Magnetic turn sensors sit close behind a servo motor's brake coil, whose stray field could upset them. A shield is needed between the two.

- It lies in a round recess, 46 across and 2 deep, under the encoder's base. That base, which has a 31 mm bore, must still centre itself in the same recess.
- Three M2.5 screws pass through, at radius 20 and at 74, 194 and 314 degrees.
- On the brake's side, a wave washer for the rear bearing pushes against it with up to 47 N. The washer is 23 inside and 27.6 outside, over a 28 mm opening.
- The encoder's hub, 12 across, turns in the middle.
- The space is closed and dry, and warms to about 90 °C.
- 50,000 a year.

Stray flux needs an easier path than through the sensors, so the shield must be magnetic: mild steel does it. Galvanised DX51D sheet needs no further coating, and a two-station die pierces and blanks it.

The thickness is 1 mm. That fills half of the recess and leaves the other half to centre the encoder base. It also carries the wave washer, which bears on a ring of the sheet that the housing does not support; the encoder base behind backs it from close outside.

The middle hole is 16. It clears the turning hub by 2 mm all round, yet stays well inside the washer's 23, so the washer has a full seat and the field only a small opening. The outside is 45.8, to drop in freely, since the shield locates nothing. The screw holes are 2.9.

CAD program (FreeCAD, mm):

```python
"""Flux shield. Keeps the brake's flux from the turn sensors, and backs the wave washer."""

import math
import FreeCAD as App
import Part
from FreeCAD import Vector

M2_5_CLEAR = 2.9
CARRIER_SEAT_D = 46
ENCODER_SCREW_R = 20
CARRIER_SCREW_ANGLE = 74
SHIELD_T, SHIELD_BORE = 1, 16
SHIELD_PLAY = 0.2


def polar(radius, degrees):
    return radius * math.cos(math.radians(degrees)), radius * math.sin(math.radians(degrees))


CARRIER_SCREWS = [polar(ENCODER_SCREW_R, CARRIER_SCREW_ANGLE + a) for a in (0, 120, 240)]

shield = Part.makeCylinder((CARRIER_SEAT_D - SHIELD_PLAY) / 2, SHIELD_T)
shield = shield.cut(Part.makeCylinder(SHIELD_BORE / 2, SHIELD_T))
for x, y in CARRIER_SCREWS:
    shield = shield.cut(Part.makeCylinder(M2_5_CLEAR / 2, SHIELD_T, Vector(x, y, 0)))

result = shield
Part.show(result)
```
